Three planet gears (27 teeth, module 0.6, 20 degrees, axes 13.5 mm from the centre) roll inside this fixed gear, which is also the middle of the gearbox's casing. Measured in mm from its motor-side face, the planets run from 13 to 23, a motor adapter enters with a 44.99 spigot 4 long, sealed by a 1 mm O-ring at 1.2 to 2.6, and a 41 boss that goes on to 9, and an output housing seats at 22 with a 46.5 recess 2.5 deep; both neighbours are held by four M4 screws on a 52 circle that reach 5.5 into this piece. It takes 32 N m from the planets at peak and passes 40 N m to the housing, may be 60 across, must keep grease in, and is needed 1,500 times a year.

The planets' axes and teeth fix the ring: 2 x 13.5 / 0.6 + 27 = 72 teeth. It is turned from 42CrMo4 tube and broached, so the teeth run out at both ends. Nitriding then hardens them with little distortion.

The tooth roots lie at 44.7 mm, just inside the 45 mm register, so the register is a clean bore for the spigot and O-ring. A lead-in 0.8 long guides the O-ring in. The planets reach 1 mm past the housing's seat, so the teeth continue into a rim 2 mm long. That rim is 46.49 mm across and also centres the housing.

The outside is 58 mm, which leaves 1 mm of steel beyond the M4 threads. Each screw hole is drilled right through and tapped 8 deep from both ends. Register and rim are ground in one holding, because both bearings of the output shaft are aligned through them.

The model, in build123d:

```python
"""Ring gear. Origin: the face toward the motor."""

from math import acos, cos, degrees, pi, radians, tan
from build123d import *

RING_D = 58
RING_L = 22
REGISTER_D, REGISTER_L, REGISTER_LEAD, REGISTER_PLAY = 45, 4.5, 0.8, 0.01  # in the back of the ring gear
RIM_SEAT_D = 46.5
RIM_D, RIM_L = RIM_SEAT_D - REGISTER_PLAY, 2  # on the front of the ring gear, whose face takes flange sealant
EDGE = 0.3  # lead-in on fits
HOLE_CIRCLE = 52
TAP_DRILL = {4: 3.3, 5: 4.2}
SCREW_D = 4
SCREW_ANGLE = -22.5
RING_TAP_DEPTH = 8
MODULE = 0.6
PRESSURE_ANGLE = 20
SUN_TEETH, PLANET_TEETH = 18, 27
RING_TEETH = SUN_TEETH + 2 * PLANET_TEETH
RING_BORE = MODULE * (RING_TEETH - 2)
THINNING = {SUN_TEETH: 0.03, PLANET_TEETH: 0.02, RING_TEETH: 0.02}  # off each tooth's thickness; with the play of the planets' needle rollers, 12 to 15 arcmin at the gearbox's output
ROOT_R = 0.2
TOOTH_CHAMFER = 0.4
SCREW_PLACES = PolarLocations(HOLE_CIRCLE / 2, 4, SCREW_ANGLE).locations
UP = (Align.CENTER, Align.CENTER, Align.MIN)


def half_section(corners):
    """The sketch of a turned piece, from its (diameter, height) corners."""
    with BuildSketch(Plane.XZ) as section:
        with BuildLine():
            Polyline([(d / 2, z) for d, z in corners], close=True)
        make_face()
    return section.sketch


def tooth_end(tip_d, face, way, outward=1):
    """Corners of the lead-in on a gear's tips, from its face to beyond the tips."""
    return [(tip_d - outward * 2 * TOOTH_CHAMFER, face), (tip_d + outward * 2 * TOOTH_CHAMFER, face + way * 2 * TOOTH_CHAMFER)]


def gear_outline(teeth, internal=False):
    """An involute wheel with a tooth on +x; internal: the opening of a ring, with a gap on +x."""
    pitch_r, alpha = MODULE * teeth / 2, radians(PRESSURE_ANGLE)
    base_r = pitch_r * cos(alpha)
    inner_r = pitch_r - MODULE * (1 if internal else 1.25)
    outer_r = pitch_r + MODULE * (1.25 if internal else 1)
    width = pi * MODULE / 2 + THINNING[teeth] * (1 if internal else -1)

    def flank(r, side):
        roll = acos(min(1, base_r / r))
        angle = width / (2 * pitch_r) + tan(alpha) - alpha - tan(roll) + roll
        return Vector(r, 0).rotate(Axis.Z, side * degrees(angle))

    start_r, foot_r = max(base_r, inner_r - MODULE / 4), inner_r - MODULE / 2
    with BuildSketch() as tooth:
        with BuildLine():
            for side in (-1, 1):
                Spline([flank(start_r + (outer_r - start_r) * k / 5, side) for k in range(6)])
            ThreePointArc(flank(outer_r, -1), (outer_r, 0), flank(outer_r, 1))
            Polyline(flank(start_r, -1), flank(foot_r, -1), flank(foot_r, 1), flank(start_r, 1))
        make_face()
    with BuildSketch() as wheel:
        Circle(inner_r)
        with PolarLocations(0, teeth):
            add(tooth.sketch)
        root_r = outer_r if internal else inner_r
        fillet([v for v in wheel.vertices() if abs(Vector(v).length - root_r) < 0.001], ROOT_R)
    return wheel.sketch


top = RING_L + RIM_L
section = half_section([
    (0, REGISTER_L), (REGISTER_D, REGISTER_L), (REGISTER_D, REGISTER_LEAD), (REGISTER_D + 2 * EDGE, 0), (RING_D, 0),
    (RING_D, RING_L), (RIM_D, RING_L), (RIM_D, top - EDGE), (RIM_D - 2 * EDGE, top),
    *tooth_end(RING_BORE, top, -1, outward=-1), (0, RING_L)])
teeth = gear_outline(RING_TEETH, internal=True)
with BuildPart() as ring:
    revolve(section, Axis.Z)
    extrude(teeth, top, mode=Mode.SUBTRACT)
    with Locations(SCREW_PLACES):
        Hole(TAP_DRILL[SCREW_D] / 2)
        with Locations((0, 0, 0), (0, 0, RING_L - RING_TAP_DEPTH)):
            Cylinder(SCREW_D / 2, RING_TAP_DEPTH, align=UP, mode=Mode.SUBTRACT)

result = ring.part
```
